A robot arm stands on a hollow square column, but its bolt circle is wider than the column. This piece joins the two.

Datum: the arm's mounting face is z = 0, on the column's axis, with x and y square to the column's sides.

- Below: a column 160 mm square, with M12 threads at (±60, ±20) and (±20, ±60).
- Above: the arm's foot, Ø245, which bears outside Ø176. Its six M10 bolts lie on a 210 mm circle, the first on +x, and reach 10 mm below z = 0.
- Two Ø8 pins on the same circle, at 30° and 210°, must stand 10 mm up into the foot.
- A Ø10 cable at x = 13 and a Ø6 hose at x = −13 pass through upright.
- Load: 1,200 N·m of tipping moment from any side, and 90 kg.
- Indoors, wiped wet.
- 120 a year.

The arm's bolts stand up to 45 mm outside the nearest column screws, so the piece works as a plate in bending. The worst bolt pulls 4 × 1,200 / (6 × 0.21) = 3.8 kN, which makes 171 N·m at the screws. About 90 mm of width carries it, less two countersunk holes: a section modulus near 760 mm³ and some 225 MPa. That settles S355, because S235 would have almost nothing in hand.

A thickness of 10 mm gives the M10 bolts one diameter of thread. The disc is Ø232, which leaves 6 mm of steel outside those threads and stays under the foot. A Ø40 bore clears the cable by 2 mm.

The laser cuts disc and bore. The M12 countersinks, the M10 threads and the reamed pin holes, 0.02 mm under size for a press fit, are made in a jig. Zinc plating protects it from wet cloths.

The part in build123d (millimetres):

```python
"""Arm adapter."""

import math
from functools import cache
from build123d import *

SEAT = 0.02
CLEAR = {3: 3.4, 4: 4.5, 5: 5.5, 6: 6.6, 8: 9, 10: 11, 12: 13.5}
SUNK_HEAD = 2.24  # ISO 10642, times d
SUNK = 0.3  # a countersunk head lies so far under the top face
FOOT_PCD, FOOT_BOLTS, FOOT_BOLT, FOOT_PIN, PIN_ANGLES = 210, 6, (10, 30), (8, 20), (30, 210)
SLOT_AT = (-60, -20, 20, 60)
PORT_AT = SLOT_AT[-1]
COLUMN_PORTS = [(x, y) for x in SLOT_AT for y in SLOT_AT if PORT_AT in (abs(x), abs(y))]
COLUMN_SCREWS = [(x, y) for x, y in COLUMN_PORTS if abs(x) != abs(y)]
COLUMN_SCREW = (12, 35)
ADAPTER_D, ADAPTER_T, ADAPTER_BORE = 232, 10, 40
DOWN = (Align.CENTER, Align.CENTER, Align.MAX)


def cos(angle):
    return math.cos(math.radians(angle))


def sin(angle):
    return math.sin(math.radians(angle))


def circle_of(pcd, count, start=0):
    """The points of a bolt circle."""
    return [(pcd / 2 * cos(start + 360 * k / count), pcd / 2 * sin(start + 360 * k / count)) for k in range(count)]


def bored(d, depth):
    """A hole of that depth at the current locations."""
    Cylinder(d / 2, depth, align=DOWN, mode=Mode.SUBTRACT)


def countersunk(d, depth, sunk=0):
    """The hole for an ISO 10642 screw at the current locations."""
    mouth = SUNK_HEAD * d / 2 + sunk + 1
    with Locations((0, 0, 1)):
        bored(CLEAR[d], depth + 1)
        Cone(1, mouth, mouth - 1, align=DOWN, mode=Mode.SUBTRACT)


def foot_pins():
    return [(FOOT_PCD / 2 * cos(angle), FOOT_PCD / 2 * sin(angle)) for angle in PIN_ANGLES]


@cache
def make_arm_adapter():
    """z = 0 is the arm's mounting face."""
    with BuildPart() as adapter:
        Cylinder(ADAPTER_D / 2, ADAPTER_T, align=DOWN)
        bored(ADAPTER_BORE, ADAPTER_T)
        with Locations(*COLUMN_SCREWS):
            countersunk(COLUMN_SCREW[0], ADAPTER_T, SUNK)
        with Locations(*circle_of(FOOT_PCD, FOOT_BOLTS)):
            bored(FOOT_BOLT[0], ADAPTER_T)  # tapped through
        with Locations(*foot_pins()):
            bored(FOOT_PIN[0] - SEAT, ADAPTER_T)
    return adapter.part


result = make_arm_adapter()
```
